When power fails, a robot joint's motor shaft has to be caught by a 5 mm steel pin that drops parallel to the shaft, 35.5 mm from its axis. We need the part that the pin catches. It sits loosely round the 40 mm shaft, clamped between two bronze friction washers of 40.2 × 50 mm, and must slip between them at 1.8 N m so that the gear is spared. From standstill, the shaft may turn by 70° at most before the pin holds it, in either direction. Top speed is 3,000 rpm, and the pin stops this part dead, so what energy it has of its own matters. It turns inside a recess of 78 mm. It must stay flat for the washers. Make it cheap to repeat: 1,500 a year.

Only the friction washers can soften the stop, and they do nothing for the star itself, so it has to be light. It is laser cut from 1.5 mm spring steel, which is flat, hard enough for the pin's blows and needs no further shaping. It weighs about 16 g and holds about 0.5 J at 3,000 rpm.

Six lugs stand 60° apart, so from standstill the shaft turns by no more than that before a lug meets the pin. Fewer lugs would break the 70° limit.

Each lug tapers from 12 mm at the root to 4 mm at the tip. That puts metal where the bending is and leaves wide gaps for the pin. At the slip torque the pin pushes with 1.8/0.0355 = 51 N, only about 15 MPa of bending at the lug's weakest section; the rest is reserve for the impact.

The lugs end 36.2 mm from the axis, 0.7 mm beyond the pin's centre and inside the recess. The 52 mm body covers the washers fully, and the 40.3 mm bore turns freely on the shaft.

The part in CadQuery (millimetres):

```python
"""Large brake star. Light, as the pin stops it dead: the large one has 0.5 J at top speed."""

import math
import cadquery as cq

STAR = 1.5
STAR_LUGS = 6

ball = (40, 52, 7)  # bearing 6808
lock_d = 50
lug_root = 12
lug_tip = 4
pin_r = 35.5

root, tip = lock_d / 2 + 1, pin_r + 0.7
foot = math.sqrt(root ** 2 - (lug_root / 2) ** 2) - 0.1

lug = (
    cq.Workplane("XY")
    .polyline([(foot, -lug_root / 2), (tip, -lug_tip / 2), (tip, lug_tip / 2), (foot, lug_root / 2)])
    .close()
    .extrude(STAR)
)

star = cq.Workplane("XY").circle(root).extrude(STAR)
for n in range(STAR_LUGS):
    star = star.union(lug.rotate((0, 0, 0), (0, 0, 1), n * 360 / STAR_LUGS))

star = star.edges("|Z").fillet(0.8)
star = star.cut(cq.Workplane("XY").circle(ball[0] / 2 + 0.15).extrude(STAR))

result = star
```
